Left forearm of a serving robot. Sizes in mm along the arm from its pivot.

- Behind: a 25 × 40 tube, 2 wall, 40 upright, ends at 106; upright M5 bolt at 94.
- Front: a cuff's 50 mm spigot from 200 to 218, then its 54 mm collar. M3 screws at 211, 30° either side of the bottom.
- Inside: a 32 mm motor from 114 to 196, then its 50 mm flange to 200. Its sockets, 16 high, reach 23.5 from the axis on the inner side, from 124 to 138.
- On top: a tray rail rests 28.5 above the axis; its 6 mm peg drops 9 deep at 144, its tip leaning 6° toward the pivot.
- Inner side: a separate cover from 108 to 150 meets you 20 from the axis, with screws at 117 (14 below) and 141 (14 above). Cables of 6 and 2.5 enter in that joint, level with the axis and 6 above; a 6 mm one leaves downward at 128 and needs a guide at 118 on the outer side.

Loads: 30 N from the rail, 8 N m at 106. Ten a year.

One piece has to be tube socket, motor housing, tray rest and cable guide. At ten a year I print it in PA12 from powder, which needs no tool for the undercuts.

The body is a 57 mm cylinder, so its top meets the rail at 28.5 mm. The bore is 50.4 mm for the cuff. The tube enters a ring-shaped pocket with 0.25 mm of play. The solid core inside it takes the bolt's squeeze, so the tube is not crushed. At the core's root, 8 N m on 4,300 mm³ gives 1.9 MPa.

The peg drops into an 8 mm socket, 10 mm deep, in a boss that stops short of the motor. The wide socket lets the tray go on easily.

The inner side is cut flat for the cover. Half-grooves of 5.6 and 2.3 mm grip the cables in the joint. A 9 mm eye on the outer side guides the hand's cable.

CAD program (build123d, mm):

```python
"""Left forearm."""

import functools
import math
from build123d import *

SIDES = RIGHT, LEFT = -1, 1
LOW = (Align.CENTER, Align.CENTER, Align.MIN)
CUT = Mode.SUBTRACT
WALL = 2.5
CLEAR = {3: 3.4, 4: 4.5, 5: 5.5, 6: 6.6, 8: 9}
PILOT = 2.3
LEAD = 0.5
CABLE_GROOVE = 5.6
ARM_PITCH = 6
ARM_SPREAD = 12.5
TUBE, TUBE_WALL, TUBE_X = (25, 40), 2, (30, 106)
SLEEVE_X, SLEEVE_BOLT_X, FOREARM_X, FOREARM_D, FOREARM_BORE = 82, 94, (108, 218), 57, 50
SLEEVE_PLAY = 0.25
PEG_OUT = 9
PEG_SOCKET = (8, 10)
CUFF_SCREW_X = 211
CUFF_SCREW_ANGLES = (150, 210)
WRIST_MOTOR = (32, 82)
LEAD_Y = 20
LEAD_X = 128
BRAKE_LEAD_RISE = 6
BRAKE_GROOVE = 2.3
PLUG_COVER_X = 150
PLUG_COVER_SCREWS = [(14, 117), (-14, 141)]
LEAD_EYE, LEAD_EYE_D = (65, 35.5, 118), (9, 14)  # an eye on the forearm guides the hand's cable: angle from below, radius, place
TRAY_RAIL_D = 20
TRAY_RAIL_AT = 142


def seat(at, out):
    """A place whose z points along out."""
    return Plane(origin=at, z_dir=out).location


def rod(d, z0, z1, at=((0, 0),), mode=Mode.ADD):
    with Locations(*[(x, y, min(z0, z1)) for x, y in at]):
        Cylinder(d / 2, abs(z1 - z0), align=LOW, mode=mode)


def bore(d, z0, z1, at=((0, 0),)):
    rod(d, z0, z1, at, CUT)


def block(x0, x1, y0, y1, z0, z1, mode=Mode.ADD):
    with Locations(((x0 + x1) / 2, (y0 + y1) / 2, (z0 + z1) / 2)):
        Box(abs(x1 - x0), abs(y1 - y0), abs(z1 - z0), mode=mode)


def peg(d, length, points, way, mode=Mode.ADD):
    with Locations(*[seat(p, way) for p in points]):
        Cylinder(d / 2, length, align=LOW, mode=mode)


def drill(d, depth, points, way):
    peg(d, depth, points, way, CUT)


def lead_in(d, z, down, at=((0, 0),)):
    """Chamfers the mouth of a bore that runs down (or up) from z."""
    with Locations(*[seat((x, y, z), (0, 0, -1 if down else 1)) for x, y in at]):
        Cone(d / 2 + LEAD, d / 2, LEAD, align=LOW, mode=CUT)


def cuff_screws(radius):
    """Where the cuff's screws stand at that radius, and their ways out; z along the arm, x down."""
    ways = [(-math.cos(math.radians(a)), math.sin(math.radians(a)), 0) for a in CUFF_SCREW_ANGLES]
    return [((radius * x, radius * y, CUFF_SCREW_X), (x, y, 0)) for x, y, _ in ways]


SLEEVE_Z = TUBE[1] / 2 + WALL
PEG_SOCKET_X = round(TRAY_RAIL_AT / math.cos(math.radians(ARM_SPREAD)) - (TRAY_RAIL_D + PEG_OUT) / 2 * math.sin(math.radians(ARM_PITCH)), 1)


def round_the_arm(s, angle, radius, along):
    """A place by its angle from below toward the outer side."""
    return radius * math.cos(math.radians(angle)), s * radius * math.sin(math.radians(angle)), along


@functools.cache
def forearm_blank():
    """The right forearm with its cover, in one; z along the arm, x down."""
    x0, x1 = FOREARM_X
    with BuildPart() as bosses:
        for x, z in PLUG_COVER_SCREWS:
            block(math.copysign(9, x), 2 * x, LEAD_Y - 10, FOREARM_D / 2, z - 4.5, z + 4.5)
        peg(PEG_SOCKET[0] + 2 * WALL, FOREARM_D / 2, [(0, 0, PEG_SOCKET_X)], (-1, 0, 0))
        rod(FOREARM_D - 2, x0, x1, mode=Mode.INTERSECT)
        bore(WRIST_MOTOR[0] + 1, x0, x1)
    eye = Plane(round_the_arm(RIGHT, *LEAD_EYE), round_the_arm(RIGHT, LEAD_EYE[0], 1, 0), round_the_arm(RIGHT, LEAD_EYE[0] + 90, 1, 0))
    with BuildPart() as forearm:
        rod(FOREARM_D, x0, x1)
        fillet(forearm.edges().group_by(Axis.Z)[0], 4)
        with BuildSketch(Plane.XY.offset(SLEEVE_X)):
            RectangleRounded(2 * SLEEVE_Z, TUBE[0] + 2 * WALL, 3)
        extrude(amount=x0 + 3 - SLEEVE_X)
        with BuildSketch(eye):
            with Locations((-2, 0)):
                SlotCenterToCenter(4, LEAD_EYE_D[1])
            Circle(LEAD_EYE_D[0] / 2, mode=CUT)
        extrude(amount=1.5, both=True)
        bore(FOREARM_BORE + 0.4, x0 + WALL + 1, x1)
        lead_in(FOREARM_BORE + 0.4, x1, True)
        add(bosses.part)
        with BuildSketch(Plane.XY.offset(SLEEVE_X)):  # the tube's socket; its core takes the bolt's squeeze
            Rectangle(*[size + 2 * SLEEVE_PLAY for size in TUBE[::-1]])
            RectangleRounded(*[size - 2 * (TUBE_WALL + SLEEVE_PLAY) for size in TUBE[::-1]], 2, mode=CUT)
        extrude(amount=TUBE_X[1] - SLEEVE_X, mode=CUT)
        drill(CLEAR[5], 60, [(-30, 0, SLEEVE_BOLT_X)], (1, 0, 0))
        drill(*PEG_SOCKET, [(-FOREARM_D / 2, 0, PEG_SOCKET_X)], (1, 0, 0))
        bore(CABLE_GROOVE, x0 - 1, x0 + 2 * WALL, [(0, LEAD_Y)])  # the arm's cable comes in
        bore(BRAKE_GROOVE, x0 - 1, x0 + 2 * WALL, [(-BRAKE_LEAD_RISE, LEAD_Y)])  # and the brake's lead
        drill(CABLE_GROOVE, FOREARM_D / 2, [(0, LEAD_Y, LEAD_X)], (1, 0, 0))  # the hand's cable goes out
        for at, way in cuff_screws(FOREARM_D / 2 - 0.8):
            drill(CLEAR[3], 6, [at], tuple(-v for v in way))
            drill(7, 3, [at], way)
    return forearm.part


def make_right_forearm():
    with BuildPart() as forearm:
        add(forearm_blank())
        block(-FOREARM_D, FOREARM_D, LEAD_Y, FOREARM_D, SLEEVE_X, PLUG_COVER_X, CUT)
        drill(PILOT, 8, [(x, LEAD_Y, z) for x, z in PLUG_COVER_SCREWS], (0, -1, 0))
    return forearm.part


part = make_right_forearm()

with BuildPart() as piece:
    add(part)
    mirror(about=Plane.XZ, mode=Mode.REPLACE)

result = piece.part
```
